- Ends the upward stroke of a lifting rail, and shows its position to two inductive switches.
- Datum: centre of the lower end of a 16 mm guide rod, which has an M8 thread 16 mm deep.
- The part travels 60 mm with the rod inside a 25 mm bore. At the lowest point the datum is 12 mm above the bore's open end, and nothing should stick out there.
- At the top it meets a bronze bush flange, 24 mm outside, with a 16 mm bore.
- The switch noses are 13 mm from the rod's axis and sense steel up to 3 mm away.
- If a switch fails, the lift may push with 2,000 N.
- Dry indoor use; 40 a year.

The switches need steel, so this is a plain S235 disc, drilled and parted off bar, then faced and blackened.

At 24 mm across it covers the bush flange. When centred, it clears the bore by 0.5 mm all round and the switch noses by 1 mm, well inside their 3 mm range. Being round, it can sit at any angle.

The hole for the M8 screw is 8.4 mm. A 9 mm hole would let the disc sit (9 - 8)/2 = 0.5 mm off centre, which uses up the whole gap, so the disc could rub on the bore. With 8.4 mm it shifts by only about 0.2 mm and stays about 0.3 mm clear. Both edges of the hole are chamfered 0.4 mm for the fillet under the screw head. With 6 mm of thickness and a 4.4 mm button head, the stack is 10.4 mm high and stays inside the bore at the lowest point.

If one disc takes the full 2,000 N, the shear round the 14 mm screw head is 2,000/(π × 14 × 6) = 7.6 MPa, which is little for this steel.

CAD program (build123d, mm):

```python
"""Stop disc. The face at z = 0 lies against the rod's end, and z points down, away from the rod."""

from build123d import *

STOP_DISC = (24, 6)
HOLE_D, HOLE_CHAMFER = 8.4, 0.4  # a close fit on the M8 screw keeps the disc off the bore; the chamfer clears the fillet under the head


def outline(points):
    """A sketch through (u, v) or (u, v, corner radius)."""
    with BuildSketch() as sketch:
        Polygon(*(p[:2] for p in points), align=None)
        for u, v, r in (p for p in points if len(p) == 3):
            fillet(sketch.vertices().sort_by_distance((u, v, 0))[0], r)
    return sketch.sketch


def turned(points, mode=Mode.ADD):
    """Revolves (radius, z) about z."""
    revolve(Plane.XZ * outline(points), Axis.Z, mode=mode)


def ring(bore_d, outer_d, length, edge):
    """Both edges of the bore are chamfered."""
    r, outer = bore_d / 2, outer_d / 2
    with BuildPart() as part:
        turned([(r + edge, 0), (outer, 0), (outer, length), (r + edge, length), (r, length - edge), (r, edge)])
    return part.part


result = ring(HOLE_D, *STOP_DISC, HOLE_CHAMFER)
```
